Please design the piece that joins a bought propeller to a bought motor on a multirotor. Heights count from the motor's top face. There the 5 mm shaft stands out by 3 mm, and four M2.5 threads, 5 mm deep, lie on a 15 mm circle; the screws are M2.5 x 12 with heads 4.5 across and 2.5 high. The propeller's hub is 25 mm across and 12 thick, with a 6 mm bore and two 3 mm drive holes 12 mm apart. An 18 x 1.6 mm washer and a 7 mm high M6 lock nut go on top. The rotor pulls upward with 26 N, takes 0.85 N m at its peak and turns at up to 6,000 rpm, in rain. The yearly need is 240.

At 6,000 rpm the propeller must run true, so flange and stud are one turned piece. A 5.04 mm bore, 4 mm deep, centres it on the shaft. The 6 mm stud is 25 mm long: hub, washer and nut take 20.6, and the nut's locking ring is fully engaged. Only the last 15 mm are threaded, which leaves most of the hub on a plain shank.

Friction under the nut should not have to carry the torque. Two 3 mm pins do it, with 0.85 / 0.012 = 71 N each, or 10 MPa in shear. They are bonded in 3.1 mm holes, so they put no press stress in the flange.

The flange is 22 mm across and 10 high. Sinks of 4.8 x 2.7 mm put the screw heads below the hub's seat, and the screws then bite 4.7 mm in the motor. 6061 is light and strong enough here.

The model, in CadQuery:

```python
"""Propeller adapter."""

import cadquery as cq

M25_CLEAR = 2.9
MOTOR_SHAFT = 5
MOTOR_STUB = 3
ADAPTER_D, ADAPTER_H, ADAPTER_PCD, ADAPTER_CHAMFER = 22, 10, 15, 0.5
ADAPTER_FOOT, ADAPTER_TAPER = 20, 4
STUD_D = 6
STUD_PITCH = 1
STUD_L = 25
ADAPTER_BORE, ADAPTER_BORE_L = MOTOR_SHAFT + 0.04, MOTOR_STUB + 1  # centres the adapter on the motor's shaft
ADAPTER_SINK_D, ADAPTER_SINK_H = 4.8, 2.7  # for the screws' heads
DRIVE_PINS = ((-6, 0), (6, 0))
DRIVE_PIN_SEAT = 3.1  # the pins are bonded, so that they leave no stress in the flange

adapter = (
    cq.Workplane("XZ")
    .polyline([
        (0, 0),
        (ADAPTER_FOOT / 2, 0),
        (ADAPTER_D / 2, ADAPTER_TAPER),
        (ADAPTER_D / 2, ADAPTER_H - ADAPTER_CHAMFER),
        (ADAPTER_D / 2 - ADAPTER_CHAMFER, ADAPTER_H),
        (STUD_D / 2, ADAPTER_H),
        (STUD_D / 2, ADAPTER_H + STUD_L - STUD_PITCH),  # M6 at its end
        (STUD_D / 2 - STUD_PITCH, ADAPTER_H + STUD_L),
        (0, ADAPTER_H + STUD_L),
    ])
    .close()
    .revolve(360, (0, 0, 0), (0, 1, 0))
)
adapter = adapter.cut(cq.Workplane("XY").circle(ADAPTER_BORE / 2).extrude(ADAPTER_BORE_L))
adapter = (
    adapter.copyWorkplane(cq.Workplane("XY", origin=(0, 0, ADAPTER_H)))
    .polarArray(ADAPTER_PCD / 2, 45, 360, 4)
    .cboreHole(M25_CLEAR, ADAPTER_SINK_D, ADAPTER_SINK_H, ADAPTER_H)
    .pushPoints(DRIVE_PINS)
    .hole(DRIVE_PIN_SEAT, ADAPTER_H)
)

result = adapter
```
